Each of these axles holds one track roller in an aluminium carriage and fixes its position for good; at four per carriage, 40,000 are needed a year. Take the lower face of the roller's inner ring as zero. The ring has a 5 mm bore and is 8 mm high, and it must be clamped against a roof at +8 mm, where an M5 hole is tapped 9.2 mm deep. Below the ring, a ledge from -0.2 to -6.0 mm has a reamed 7.5 mm H7 hole in line with the thread. The axle goes in and is tightened from below, and nothing may project under the ledge. The roller loads it with up to 670 N sideways and 330 N along its axis, either way. It works indoors.

This is a shoulder screw in all but name, and 40,000 a year suits cold heading with a rolled thread. 23MnB4 is hardened to class 10.9, then ground on head, shoulder and seat, the faces that locate the roller.

The head is 7.48 mm across for the 7.5 mm hole and 5.8 mm long, so it ends 0.2 mm inside the ledge. A 3 mm hexagon socket, 3 mm deep, lets it be tightened from below.

The roller seat is 4.99 mm across and 7.5 mm long, just shorter than the ring; this includes a 30° cone that picks up the bore. Above it, the M5 thread starts at 8.3 mm and ends at 16 mm. This gives 7.4 mm of full thread and stops 1.2 mm short of the tapped depth, so the shoulder always clamps first.

Even if one end took all 670 N, shear in the 4.48 mm neck would be 670 / 15.8 = 42 MPa.

The model, in CadQuery:

```python
"""Fixed axle."""

from math import cos, radians, tan
import cadquery as cq

THREAD_LEAD = 0.3
THREAD_PITCH = {3: 0.5, 4: 0.7, 5: 0.8}
ROLLER_BORE = 5
JOURNAL_D, JOURNAL_PLAY, STEM_D = 7.5, 0.02, 4.5
SEAT_L, SEAT_PLAY, SEAT_LEAD_ANGLE = 7.5, 0.01, 30
AXLE_HEAD_H = 5.8
AXLE_L = 16
AXLE_THREAD = 5
AXLE_KEY = 3
AXLE_KEY_DEPTH = 3


def axle_stem(journal_l, stem_l):
    """Journal and stem on the z axis; between them the roller's seat, with a cone that picks up the inner ring. z = 0 is the shoulder."""
    r = (STEM_D - JOURNAL_PLAY) / 2
    journal_r = (JOURNAL_D - JOURNAL_PLAY) / 2
    seat_r = (ROLLER_BORE - SEAT_PLAY) / 2
    lead_l = (seat_r - r) / tan(radians(SEAT_LEAD_ANGLE))
    return (
        cq.Workplane("XZ")
        .polyline([
            (0, -journal_l),
            (journal_r, -journal_l),
            (journal_r, 0),
            (seat_r, 0),
            (seat_r, SEAT_L - lead_l),
            (r, SEAT_L),
            (r, stem_l),
            (0, stem_l),
        ])
        .close()
        .revolve(360, (0, 0, 0), (0, 1, 0))
    )


thread = (
    cq.Workplane("XY", origin=(0, 0, AXLE_L))
    .circle(AXLE_THREAD / 2)
    .extrude(-(AXLE_L - SEAT_L - THREAD_PITCH[AXLE_THREAD]))
)
key = (
    cq.Workplane("XY", origin=(0, 0, -AXLE_HEAD_H))
    .polygon(6, AXLE_KEY / cos(radians(30)))
    .extrude(AXLE_KEY_DEPTH)
)

result = (
    axle_stem(AXLE_HEAD_H, AXLE_L)
    .union(thread)
    .faces(">Z")
    .edges()
    .chamfer(THREAD_LEAD)
    .cut(key)
)
```
